Each mount of a wall-hung glass board ends in a steel barrel, and plasterboard is a soft thing to lean it on. This part goes between them.

- Barrel end: 25 mm across, with a 0.3 mm chamfer and a 5 mm hole.
- A 4.2 mm screw passes through into an anchor set flush in the wall. The screw must be free to sit 0.2 mm off centre.
- The glass hangs 66 N on the barrel, 25.7 mm out from the wall. This tries to tip the barrel and pull the anchor out.
- The pull on the anchor must stay at 130 N or less.
- Damp cloths may reach it.
- People handle it during installation, so it must have no sharp edges.
- 80,000 a year.

The anchor's pull depends on how far below the screw the barrel pivots. Its flat end is 12.2 mm in radius. With a barrel 21 mm long the glass hangs 24.7 mm out from that end, and the pull is 66 × 24.7/12.2 = 134 N, 4 N over the limit. A 30 mm disc spreads the push on the plasterboard, but it lies loose behind the barrel, which still tips on its own edge. The disc therefore doesn't lower the pull. The barrel's designer is asked to shorten the barrel from 21 to 20 mm, which brings the pull down to 66 × 23.7/12.2 = 128 N. The screw's head then still clears the stud of the barrel's cap by 3 mm, and the disc fits the shorter barrel as it is.

The disc must not fold where it stands out from the barrel. The overhang is 2.8 mm and the chord there 17.5 mm wide, so even with the whole 128 N at the rim, 1 mm of thickness gives 128 × 2.8/(17.5 × 1²/6) = 123 MPa. Stainless 304 yields above 200 MPa and does not rust on a damp wall.

The hole is 5 mm, like the barrel's, which leaves the screw 0.4 mm each way. A plain ring is pierced and blanked in one stroke, and tumbling takes off the burr.

CAD program (OpenSCAD, mm):

```openscad
// Wall washer.

$fn = 96;

screw_hole = 5;
washer_d = 30;
washer_t = 1;

eps = 0.01;

difference() {
    cylinder(d = washer_d, h = washer_t);
    translate([0, 0, -eps])
        cylinder(d = screw_hole, h = washer_t + 2 * eps);
}
```
